On the nose of an inspection drone, a camera unit has to be carried past a laser scanner. The scanner is a drum 103 mm across and 72 mm long, with its base against an upright bracket; sizes run forward from that base. Its window runs all round the drum, from 19 to 57 mm forward. The bracket is 7 mm thick and 50 mm wide, stands 90 mm above its foot and ends 56 mm above the scanner's axis. Its top edge has four M3 threads, 3.5 mm behind the base, at 6 and 18 mm either side of the middle. The camera unit hangs between two side plates whose inner faces are 45 mm apart. Each has 3.4 mm holes at 77 and 86 mm forward, 3 mm above the bracket's top. The unit weighs 0.25 kg, centred 100 mm forward, and shakes with the two-bladed rotors, which turn about 64 times a second in hover and 93 times at most. Its leads must be held by a cable tie, 4.8 mm wide, out of the propellers' reach. We build 30 a year.

A flat bar over the top of the scanner is the shortest way forward, and it clears the drum by 56 - 51.5 = 4.5 mm. It does lie across the scanner's window and shades up to 44° of the view overhead. The power line lies below, but the scan can't be trusted to show a wire straight above the nose. It is profiled from 6061 flat bar.

- **Size:** 45 mm wide to fit between the side plates, 98 mm long and 14 mm thick.
- **Rear end:** four 3.4 mm holes in a row for the bracket's threads. M3 x 20 screws reach 6 mm into them.
- **Front end:** two M3 threads, 8 mm deep, in each edge. They lie 3 mm above the underside, to meet the side plates' holes, which leaves 1.5 mm of metal below them.
- **Windows:** two openings of 31 x 27 mm save weight and leave two 7 mm rails with a 6 mm rib between. The tie for the leads goes through the rear one and round a rail. At the rear window's edge the load gives 2.45 N x 93.5 mm = 0.23 N m. On the two rails (457 mm³) that is 0.5 MPa, so even ten times the load from shaking stays at 5 MPa.
- **Stiffness:** a 6 mm bar would be too limber. It would sag 0.037 mm under the unit (252 mm⁴ across the rails, 810 mm⁴ elsewhere), and the plain bracket's bending adds about 0.024 mm. Together that would put the natural frequency at about 64 Hz, right at the rotors' speed in hover, and the shaking could build up past ten times the load. A thicker bar alone doesn't cure it, as the bracket would hold even a rigid one to about 100 Hz. The blades also push twice a turn, 128 to 187 times a second, so the pair must come out well above 187 Hz. That is why the bar is 14 mm thick, and why two ribs up the bracket's back are asked of its designer, 5 mm thick, 40 mm deep at the foot and 10 mm at the top. With them the bar sags 0.003 mm and the bracket adds 0.001 mm, which gives about 230 Hz with the bar's own weight. On a bracket without ribs this bar would come to only about 90 Hz, within the rotors' range, so it mustn't fly on one. Give in the screwed joints lowers this, so a run through all rotor speeds with the camera unit mounted is still to do.

The model, in FreeCAD:

```python
"""Bridge. Reaches over the scanner to the camera's side plates.

y = 0 is the scanner's base and forward is -y; z = 0 is the bracket's top, 56 mm above the scanner's axis.
"""

import math
import FreeCAD as App
import Part
from FreeCAD import Vector

CLEAR = {2: 2.2, 2.5: 2.9, 3: 3.4, 4: 4.5, 5: 5.5, 6: 6.6}  # clearance holes
PITCH = {2: 0.4, 2.5: 0.45, 3: 0.5, 4: 0.7, 5: 0.8, 6: 1}
UPRIGHT_T = 7
BRIDGE_T = 14  # keeps the camera's natural frequency above the blades' pushes, on a ribbed bracket
BRIDGE_SIDE_Z = 3  # the side plates' holes
BRIDGE_END = -91
HEAD_HALF = 22.5
BRIDGE_WINDOW = (31, 27, 5)
BRIDGE_TOP_SCREWS, BRIDGE_SIDE_SCREWS = (-18, -6, 6, 18), (-77, -86)


def facing(origin, way):
    """A place whose z axis points that way."""
    return App.Placement(origin, App.Rotation(Vector(0, 0, 1), way))


def rounded_block(width, length, radius, y):
    """A block of the bridge's thickness with rounded upright edges, centred on (0, y)."""
    block = Part.makeBox(width, length, BRIDGE_T, Vector(-width / 2, y - length / 2, 0))
    return block.makeFillet(radius, [e for e in block.Edges if e.BoundBox.ZLength > BRIDGE_T / 2])


def tapped(d, depth):
    """A blind tapped hole, down from z = 0, with the drill's run-on and point."""
    core, end = (d - PITCH[d]) / 2, depth + 4 * PITCH[d]
    point = core * math.tan(math.radians(20))
    thread = Part.makeCylinder(d / 2, depth, Vector(0, 0, -depth))
    run_on = Part.makeCylinder(core, end - depth, Vector(0, 0, -end))
    tip = Part.makeCone(0, core, point, Vector(0, 0, -end - point))
    return thread.multiFuse([run_on, tip]).removeSplitter()


bridge = rounded_block(2 * HEAD_HALF, UPRIGHT_T - BRIDGE_END, 2, (UPRIGHT_T + BRIDGE_END) / 2)

cuts = [rounded_block(*BRIDGE_WINDOW, y) for y in (-20, -53)]
for x in BRIDGE_TOP_SCREWS:
    cuts.append(Part.makeCylinder(CLEAR[3] / 2, BRIDGE_T, Vector(x, UPRIGHT_T / 2, 0)))
for s in (-1, 1):
    for y in BRIDGE_SIDE_SCREWS:
        place = facing(Vector(s * HEAD_HALF, y, BRIDGE_SIDE_Z), Vector(s, 0, 0))
        cuts.append(tapped(3, 8).transformed(place.toMatrix()))

result = bridge.cut(cuts).removeSplitter()
Part.show(result)
```
